Background: a cargo drone carries its avionics on top of its body, and they need a removable weather cover. The origin is on the ground under the drone's load hook, with x left, y aft and z up, in mm.

Requirements:
- Front deck: top at z = 436. Tail deck: top at z = 393. Foam seals lie on both, so the rim belongs at z = 439 in front and 400.5 at the tail, with a slanted step from y = 133 down to y = 156.
- The body is 150 wide; cover it from y = −112 to 264.
- M3 threaded posts end under the 2 mm front deck at (±44, −88) and (±60, 118).
- Clear a radar (50 wide, front at y = −102, top z = 461), cables up to z = 480 and a 48 mm satellite receiver at (0, 178), top z = 486.
- Radar, satellite and 2.4 GHz signals must pass.
- Sun, rain, IP54; 150 a year.

The signals rule out metal and carbon, and the sun rules out ABS, so I use ASA, moulded and painted. A thermoformed shell would need its screw wells bonded in; a mould makes them in one piece.

The wall is 1.7 mm. Flat facets with 3 mm edge radii stiffen it, and the sides have 1.5° of draft for a tool that opens upward. The roof peaks at z = 519 and falls toward the tail, where it still clears the receiver by about 16 mm straight up and 12 mm toward the steep tail facet.

Four wells run down from the roof to the front deck. Their 7 mm bores pass an M3 head and its driver. Each ends in a 3 mm floor that stands on the deck itself, so the screws can't crush the seal: the rim always stops 3 mm above the deck. The wells taper by 0.6° a side to release from the tool. They are open to the sky and fill with rain, which would seep past a bare screw head and through the 3.4 mm hole to the deck, and IP54 would be lost. So each screw gets a rubber-faced M3 sealing washer under its head, at most 6.5 mm across so that it drops down the bore. A 66 mm lip under the nose hangs 2.5 mm below the rim and sheds water ahead of the seal.

The part in build123d (millimetres):

```python
"""Canopy."""

import functools
import math
from build123d import *

CLEAR = {2: 2.4, 2.5: 2.9, 3: 3.4, 4: 4.5}
SIDES = (1, -1)
HALF_WIDTH = 75
DECK_T = 2
MAIN_Z = 391
POST_LENGTH = 41
MAIN_TOP = MAIN_Z + DECK_T
UPPER_Z = MAIN_TOP + POST_LENGTH
UPPER_TOP = UPPER_Z + DECK_T
CANOPY_POSTS = [(s * x, y) for x, y in ((44, -88), (60, 118)) for s in SIDES]
ROOF = [(-112, 439), (-110, 468), (-90, 484), (48, 518), (143, 519), (208, 502), (264, 410), (264.3, 400)]
ROOF_HALF, ROOF_DROP, NOSE_DROP, CANOPY_EDGE, CANOPY_WALL, DRAFT = 47, 21, 27, 3, 1.7, 1.5
RIM_Z = 439
SKIRT_Z = 400.5
SKIRT_Y = (133, 156)
DRIP_LIP = (66, 1.5, 2.5)  # under the nose: width, thickness, drop
WELL_D = 7  # passes an M3 head and its sealing washer
WELL_FLOOR = 3
WELL_WALL = 1.2
WELL_DRAFT = 0.6


def both_sides(half):
    """A closed outline from its half at +x."""
    return [*half, *[(-x, y) for x, y in reversed(half)]]


UP, DOWN = (Align.CENTER, Align.CENTER, Align.MIN), (Align.CENTER, Align.CENTER, Align.MAX)


def outline(points, radius=0, mode=Mode.ADD):
    """A polygon in the open sketch, with its corners rounded."""
    area = sum(a[0] * b[1] - a[1] * b[0] for a, b in zip(points, [*points[1:], points[0]]))
    face = Face(Wire.make_polygon(points if area > 0 else points[::-1]))
    add(face.fillet_2d(radius, face.vertices()) if radius else face, mode=mode)


def bores(places, d, depth):
    """Flat-bottomed holes that go down from each place."""
    with Locations(*places):
        Cylinder(d / 2, depth, align=DOWN, mode=Mode.SUBTRACT)


@functools.cache
def canopy_form(inset):
    """The canopy's faceted body, less inset all round and running on below its rim."""
    with BuildPart() as form:
        with BuildSketch(Plane.XZ):
            outline(both_sides([(HALF_WIDTH - inset - (z - RIM_Z) * math.tan(math.radians(DRAFT)), z) for z in (MAIN_Z, MAIN_Z + 200)]))
        extrude(amount=300, both=True)
        for k, (a, b) in enumerate(zip(ROOF, ROOF[1:])):
            out = Vector(0, a[1] - b[1], b[0] - a[0]).normalized()
            slope = (ROOF_DROP if k else NOSE_DROP) / (HALF_WIDTH - ROOF_HALF)
            for s in (0, *SIDES):
                normal = (out + Vector(s * slope, 0, 0)).normalized()
                split(bisect_by=Plane(Vector(s * ROOF_HALF, *a) - normal * inset, z_dir=normal), keep=Keep.BOTTOM)
    return form.part


def under_rim():
    """All that lies below the canopy's rim and its tail skirt."""
    with BuildPart() as below:
        with BuildSketch(Plane.YZ):
            outline([(-200, RIM_Z), (SKIRT_Y[0], RIM_Z), (SKIRT_Y[1], SKIRT_Z), (350, SKIRT_Z), (350, 300), (-200, 300)])
        extrude(amount=150, both=True)
    return below.part


def wells(d, z):
    """A drafted pillar over each of the canopy's posts, from z up."""
    return Part() + [Pos(x, y, z) * Cone(d / 2, d / 2 + 100 * math.tan(math.radians(WELL_DRAFT)), 100, align=UP) for x, y in CANOPY_POSTS]


skin, room = (fillet(canopy_form(inset).edges().filter_by(lambda e: e.center().Z > MAIN_Z + 1), CANOPY_EDGE - inset) for inset in (0, CANOPY_WALL))
below = under_rim()
bosses, bores_of_wells = wells(WELL_D + 2 * WELL_WALL, UPPER_TOP) & canopy_form(CANOPY_WALL / 2), wells(WELL_D, UPPER_TOP + WELL_FLOOR)
with BuildPart() as canopy:
    add(skin)
    add(below, mode=Mode.SUBTRACT)
    add(room, mode=Mode.SUBTRACT)
    add(bosses)
    with BuildSketch(Plane.YZ):
        (nose, rim), (width, thickness, drop) = ROOF[0], DRIP_LIP
        outline([(nose, rim - drop), (nose, rim), (nose + 1, rim), (nose + 1, rim + drop), (nose - thickness, rim), (nose - thickness, rim - drop)])
    extrude(amount=width / 2, both=True)
    add(bores_of_wells, mode=Mode.SUBTRACT)
    bores([(x, y, UPPER_TOP + WELL_FLOOR) for x, y in CANOPY_POSTS], CLEAR[3], WELL_FLOOR)

result = canopy.part
```
